Design the mount that holds a small gearmotor under the floor of an indoor rover, two a year, one for each side. From the wheel shaft's axis, the floor's underside is 13.25 mm up, and the gearbox's flat inner face has two 3.1 mm through holes 20.5 mm ahead, 8.75 mm above and below the axis, and a 4 mm peg 11 mm ahead that stands out 2 mm; M3 x 25 screws come through its 18.8 mm thickness. Two M3 x 12 screws come down through the 5 mm floor and 0.5 mm washers, 9.5 and 25.5 mm ahead of the axis and 4 mm inward of the gearbox's face. Pushing a wheel on presses inward along the shaft with 50 N.

The lower gearbox screw lies 13.25 + 8.75 = 22 mm under the floor. Flat bar of 25.4 x 7.94 mm reaches it with 3.4 mm to spare below the hole's centre; 20 mm bar would not. So I saw 24 mm lengths of 6061 bar and drill and tap them in a jig. Only the length is cut, and the bar's own faces do the rest.

Pushing on a wheel makes 50 x 13.25 = 660 N mm about the floor. A solid block takes that without bending, where a thin angle would give and let the wheel lean.

The gearbox screws have 25 - 18.8 = 6.2 mm left for thread, which the 7.94 mm thickness holds. Their holes and the 4.2 mm one for the peg go right through and are countersunk on both faces, so one piece serves left and right. The floor screws enter 6.5 mm into 7.5 mm of thread. The drill stops at 9 mm, about 2 mm above the peg's hole.

The model, in OpenSCAD:

```openscad
// Motor bracket. A block screwed up against the floor. The origin is on the
// gearmotor's shaft, with y up and -x ahead; the holes for the TT gearbox go
// through, so that it serves on either side.

$fn = 96;

WHEEL_D = 66;
AXLE_Z = WHEEL_D / 2;
GEARBOX_W = 22.5;
MOTOR_HOLE_X = 20.5;
MOTOR_HOLE_PITCH = 17.5;
PEG_X = 11;
PEG_D = 4;
PAD_GAP = 2;  // between gearbox and floor
FLOOR_Z = AXLE_Z + GEARBOX_W / 2 + PAD_GAP;
BRACKET_BAR = [25.4, 7.94];  // height and thickness: flat bar 1 x 5/16 inch
BRACKET_W = 24;
BRACKET_X = 17.5;  // its middle, ahead of the shaft
BRACKET_HOLE_PITCH = 16;
BRACKET_THREAD = 7.5;
BRACKET_DRILL = 9;
PEG_HOLE = PEG_D + 0.2;
HOLE_LEAD_IN = 0.3;

high = BRACKET_BAR[0];
thick = BRACKET_BAR[1];
top = FLOOR_Z - AXLE_Z;
eps = 0.01;

// 45 degree countersink, opening upwards at z = 0
module lead_in(r) {
    translate([0, 0, -HOLE_LEAD_IN])
        cylinder(h = HOLE_LEAD_IN + eps, r1 = r, r2 = r + HOLE_LEAD_IN + eps);
}

// hole down from z = 0
module hole(r, depth) {
    translate([0, 0, -depth])
        cylinder(h = depth + eps, r = r);
}

// hole through the thickness, with a lead-in on both faces
module through_hole(r) {
    translate([0, 0, thick]) {
        hole(r, thick + eps);
        lead_in(r);
    }
    mirror([0, 0, 1])
        lead_in(r);
}

module bracket() {
    difference() {
        translate([-BRACKET_X - BRACKET_W / 2, top - high, 0])
            cube([BRACKET_W, high, thick]);

        for (y = [-1, 1] * MOTOR_HOLE_PITCH / 2)
            translate([-MOTOR_HOLE_X, y, 0])
                through_hole(1.5);  // tapped M3
        translate([-PEG_X, 0, 0])
            through_hole(PEG_HOLE / 2);

        for (x = [-1, 1] * BRACKET_HOLE_PITCH / 2)
            translate([-BRACKET_X + x, top, thick / 2])
                rotate([-90, 0, 0]) {
                    hole(1.5, BRACKET_THREAD);  // tapped M3
                    lead_in(1.5);
                    hole(1.25, BRACKET_DRILL);
                }
    }
}

bracket();
```
